A servo opens a release hook by turning the hook's shaft, but the hook must also open by itself when a load is latched or someone pulls the hand lever. So the drive may only push one way, with free travel for the rest. The hook swings 45°.

Measure along the common axis from the face of the shaft's bush. The shaft is 8 mm across and ends 6.2 mm out. A 3 mm cross pin, 16 mm long, stands in it at 1.7 mm. The servo's splined output, 8 mm and 15 teeth, starts at 7 mm and its spline ends against the servo's face at 13 mm. Around the axis there is a clear bore of 19 mm.

The servo stalls at 10 N·m. Extinguishing powder and rain get in. 400 a year.

This coupling has to fit 13 mm of length and give the pin more freedom than the hook's 45° swing.

I turn it from 303 stainless, 16 mm across and 11.8 mm long. It sits between bush and servo with 0.2 and 1 mm to spare, so it is captive and needs no screw. One end has a broached 15-tooth socket, 5.5 mm deep, of which the output fills 5 mm. The other has an 8.2 mm bore that centres it on the shaft.

Across that end a slot 3.4 mm deep is milled in several passes at different angles, so it opens like a bow tie. The pin gets 48° of free travel, 3° more than the swing. It bears on both sides of the axis. At stall, with the contacts some 12 mm apart, each side takes about 10 / 0.012 = 830 N.

CAD program (FreeCAD, mm):

```python
"""Servo dog. The common axis is X; the bush's face lies at x = -21, and the servo towards -X."""

import math
import FreeCAD as App
import Part
from FreeCAD import Vector

HOOK_SWING = 45
HOOK_SHAFT_D = 8
HOOK_PIN_D = 3
DOG_X, DOG_R, DOG_FLOOR, DOG_SLOT, DOG_PLAY = (-33, -21.2), 8, -27.5, -24.6, HOOK_SWING + 3  # the servo only pushes the hook open; a load being latched, or the hand lever, may open it ahead of the dog
SPLINE_D = 8
SPLINE_BORE = 7.3
SPLINE_TEETH = 15
SPLINE_PLAY = 0.07

X_AXIS = Vector(1, 0, 0)


def polar(r, angle):
    return r * math.cos(math.radians(angle)), r * math.sin(math.radians(angle))


def cylinder(r, start, end):
    return Part.makeCylinder(r, end - start, Vector(start, 0, 0), X_AXIS)


def spline_socket():
    tooth = [(SPLINE_D + SPLINE_PLAY, -4.5), (SPLINE_BORE - 0.1, -3.5), (SPLINE_BORE - 0.1, 3.5), (SPLINE_D + SPLINE_PLAY, 4.5)]  # diameter, angle
    return [polar(d / 2, 360 * k / SPLINE_TEETH - 90 + angle) for k in range(SPLINE_TEETH) for d, angle in tooth]


def dog_passes():
    """The drive pin's angles from one end of its play to the other."""
    return [90 + DOG_PLAY * (k / 3 - 0.5) for k in range(4)]


dog = cylinder(DOG_R, *DOG_X)
dog = dog.cut(cylinder(SPLINE_BORE / 2, *DOG_X))
dog = dog.cut(cylinder(HOOK_SHAFT_D / 2 + 0.1, DOG_FLOOR, DOG_X[1]))

points = [Vector(DOG_X[0], y, z) for y, z in spline_socket()]
socket = Part.Face(Part.makePolygon(points + points[:1]))
dog = dog.cut(socket.extrude(Vector(DOG_FLOOR - DOG_X[0], 0, 0)))

slot = Part.makeBox(DOG_X[1] - DOG_SLOT, 3 * DOG_R, HOOK_PIN_D, Vector(DOG_SLOT, -1.5 * DOG_R, -HOOK_PIN_D / 2))
slots = [slot.rotated(Vector(0, 0, 0), X_AXIS, angle) for angle in dog_passes()]
dog = dog.cut(slots[0].multiFuse(slots[1:]).removeSplitter())

result = dog.removeSplitter()
Part.show(result)
```
